We oil a gear rack with a soft felt gear that rolls along it, and I'd like you to do the spindle it turns on. The spindle hangs from a moving plate; take heights down from that plate's underside. An M5 screw comes through the plate and reaches 8 mm below it. The felt gear has a 12 mm bore and a 28 mm face, with its middle at 33.5 mm. A 2.5 mm washer goes under it, and with the plate on the bench the gear must come off downward without taking the spindle out. Oil arrives through an M5 fitting with a 5 mm stem, from the side, and must reach the felt from inside. The top of the beam passes at 58 mm. Loads are slight. Clean hall, 120 a year.

Gear, oil way and fixing share one axis, so this is a turned piece, in C45.

A collar 20 mm across and 19 mm long sets the gear's height, and leaves it 0.3 mm of end play above the washer. It also makes room for the oil port: on the 12 mm part there are less than 4 mm of metal beside the bore, too little for the fitting's 5 mm stem.

The journal is 11.9 mm, so the felt turns freely. A groove at 49.8 mm takes a clip under the washer, and pulling the clip frees the gear downward. At 54 mm long, the spindle ends 4 mm above the beam.

The screw's thread is 10 mm deep, and a 4.2 mm bore goes on to 36 mm. The port meets it at 14 mm, below the thread. A 3 mm cross hole at 33 mm lets the oil out on two sides, near the middle of the felt.

CAD program (CadQuery, mm):

```python
"""Felt axle. Hangs from the carriage by an M5 screw. Oil enters by the port in its collar, and leaves inside the felt."""

import cadquery as cq

AXLE_D, AXLE_L, AXLE_COLLAR_D, AXLE_COLLAR_L = 12, 54, 20, 19
AXLE_GROOVE_AT, AXLE_GROOVE_W, AXLE_PLAY = 49.8, 1.15, 0.1
AXLE_OIL_D, AXLE_OIL_AT, AXLE_OIL_DEPTH, AXLE_PORT_AT, AXLE_PORT_THREAD = 3, 33, 36, 14, 6.5
CLIP_D = 9
TAP_DRILL = {3: 2.5, 5: 4.2, 6: 5, 8: 6.8, 12: 10.2}
BLIND_THREAD = {5: 10, 6: 12, 8: 14}


collar, journal, groove = AXLE_COLLAR_D / 2, (AXLE_D - AXLE_PLAY) / 2, CLIP_D / 2
groove_end = AXLE_GROOVE_AT + AXLE_GROOVE_W
axle = (
    cq.Workplane("XZ")
    .polyline([(0, 0), (collar, 0), (collar, -AXLE_COLLAR_L), (journal, -AXLE_COLLAR_L), (journal, -AXLE_GROOVE_AT), (groove, -AXLE_GROOVE_AT),
               (groove, -groove_end), (journal, -groove_end), (journal, 0.5 - AXLE_L), (journal - 0.5, -AXLE_L), (0, -AXLE_L)])
    .close()
    .revolve(360, (0, 0, 0), (0, 1, 0))
    .copyWorkplane(cq.Workplane("XY"))
    .cboreHole(TAP_DRILL[5], 5, BLIND_THREAD[5], AXLE_OIL_DEPTH)
    .cut(cq.Workplane("YZ", origin=(0, 0, -AXLE_OIL_AT)).circle(AXLE_OIL_D / 2).extrude(AXLE_D, both=True))
    .copyWorkplane(cq.Workplane("ZX", origin=(0, collar, -AXLE_PORT_AT)))
    .cboreHole(TAP_DRILL[5], 5, AXLE_PORT_THREAD, collar - 0.5)  # M5
)

result = axle
```
